- Joins the flow of a pool cleaner's two drive tubes and leads it to the hose swivel.
- Datum: the head's lower face, z up along the tubes, x from tube to tube.
- Below, a cap meets it at z 9. The outline there is 107 × 59 mm with creases at x ±36, y ±22, and the cap's locating lip stands 3 mm higher. This joint is permanent and airtight.
- Inside, the tubes' sockets at x ±22 are 38 mm across and reach z 25. A strap pocket at x 44, 12 mm across, also ends there.
- Above, a removable nut rests at z 101. It has a 48 mm sleeve and two opposite lugs, 50.6 mm over their tips and 20 wide, which lie between z 91.2 and 94.6. A quarter turn by hand must lock and free it.
- 76 L/min with 16 mm debris; 0.2 bar of vacuum.
- A 100 N tug on the nut.
- Sun and chlorine. Yearly need: 50,000.

Debris should find little to lodge on, so below the bayonet the shell is smooth inside, a bell that narrows from 107 mm to about 60 mm over its height. The wall is 2.6 mm, and thins to 1.9 mm in the creases near z 66. It is of a UV-stabilised pool grade of ABS, since plain ABS turns brittle in the sun, and it welds to the cap. A rebate inside the lower rim takes the cap's lip.

The nut is held by a bayonet. A ledge with a 48.2 mm bore has two notches for the lugs; after a quarter turn the lugs lie under solid ledge. They overlap it by 1.2 mm, so a 100 N tug presses with 100 / (2 × 20 × 1.2) = 2.1 MPa, and the ledge is over 6 mm deep. Below it, each lug meets a stop and a small ramp that clicks behind it, to keep vibration from undoing the nut.

Five pips stand along each flat side. Split mould halves form them; a long core draws out below and a short one above, and between them they form the bayonet.

The model, in build123d:

```python
"""Head shell."""

from math import cos, hypot, radians, sin
from build123d import *

draft = 1
cap_height = 9
head_height = 110
head_wall = 2.6
head_rows = ((9, 53.5, 36, 22, 29.6), (24, 53.3, 35.5, 21.5, 29.4), (39, 52.8, 33.5, 20.6, 29.2), (53, 51.4, 28.5, 19, 29), (66, 48.6, 24.5, 17.2, 28.8),
             (79, 44, 23.6, 16.2, 28.6), (91, 37.4, 23.6, 15.6, 28.4), (101, 30.2, 23.6, 15, 28.2))
lip_height = 3
pips, pip_start, pip_pitch = 5, 23, 11
neck_length = 19
sleeve_d, bayonet_d, bayonet_width, bayonet_height, bayonet_play = 48, 50.6, 20, 3.6, 0.2
detent_angle, detent_grip = 116.5, 0.15
shoulder_height = head_rows[-1][0]


def step(start, length, angle):
    return start[0] + length * cos(radians(angle)), start[1] + length * sin(radians(angle))


def outline(points, plane=Plane.XZ):
    turn = sum(a[0] * b[1] - a[1] * b[0] for a, b in zip(points, [*points[1:], points[0]]))
    with BuildSketch(plane) as drawn:
        Polygon(*(points if turn > 0 else points[::-1]), align=None)
    return drawn.sketch


def box_corners(x0, x1, y0, y1):
    return [(x0, y0), (x1, y0), (x1, y1), (x0, y1)]


def head_section(row, inset=0, z=None, slope=0):
    """Two lobes and a crowned middle, which meet in four creases."""
    _, width, x, y, depth = row
    z, x, y = row[0] if z is None else z, x - inset * x / 45, y - inset
    corners = [Vector(x, y, z), Vector(-x, y, z), Vector(-x, -y, z), Vector(x, -y, z)]
    width, depth = width - inset * hypot(1, slope), depth - inset
    crowns = [Vector(0, depth, z), Vector(-width, 0, z), Vector(0, -depth, z), Vector(width, 0, z)]
    return Face(Wire([Edge.make_three_point_arc(corners[k], crowns[k], corners[(k + 1) % 4]) for k in range(4)]))


def head_bell(inset=0):
    slopes = [0] + [(a[1] - b[1]) / (b[0] - a[0]) for a, b in zip(head_rows, head_rows[1:])]
    with BuildPart() as bell:
        loft([head_section(row, inset, row[0] - inset * (row is head_rows[-1]), slope) for row, slope in zip(head_rows, slopes)], ruled=inset > 0)
    return bell.part


r, tip, half = (sleeve_d + bayonet_play) / 2, bayonet_d / 2, (bayonet_width + bayonet_play) / 2
ledge = Plane.XY.offset(head_height - neck_length + bayonet_height + 0.05)
with BuildPart() as catches:
    extrude(outline(box_corners(half, half + 2.4, r - 2, r + 0.2), ledge), -bayonet_height, taper=draft)
    ramp = [step((0, 0), tip + out, detent_angle + turn) for out, turn in ((-detent_grip, 0), (1, -12), (1.7, 0), (1, 12))]
    extrude(outline(ramp, ledge), -bayonet_height)
with BuildPart() as shell:
    add(head_bell())
    with Locations(*[(0, way * (head_rows[2][4] - 1.9), pip_start + k * pip_pitch) for k in range(pips) for way in (1, -1)]):
        Sphere(3)
    add(head_bell(head_wall), mode=Mode.SUBTRACT)
    # Rebate for the cap's lip
    loft([head_section(head_rows[0], head_wall / 2 - 0.1), head_section(head_rows[0], head_wall / 2, cap_height + lip_height + 0.2)], mode=Mode.SUBTRACT)
    # Bayonet for the swivel nut: a ledge with two notches, and under it a stop and a detent for each lug
    bottom = ledge.origin.Z
    revolve(outline([(0, bottom), (tip + 2.1, bottom), (tip + 2.3, shoulder_height - 1), (0, shoulder_height - 1)]), Axis.Z)
    revolve(outline([(0, bottom), (r, bottom), (r + 0.1, shoulder_height - 0.3), (r + 0.4, shoulder_height), (0, shoulder_height)]), Axis.Z, mode=Mode.SUBTRACT)
    with BuildSketch(ledge):
        Circle(tip + bayonet_play)
        Rectangle(2 * bayonet_d, 2 * half + bayonet_play, mode=Mode.INTERSECT)
    extrude(amount=shoulder_height - bottom, taper=-draft, mode=Mode.SUBTRACT)
    with PolarLocations(0, 2):
        add(catches.part)

result = shell.part
```
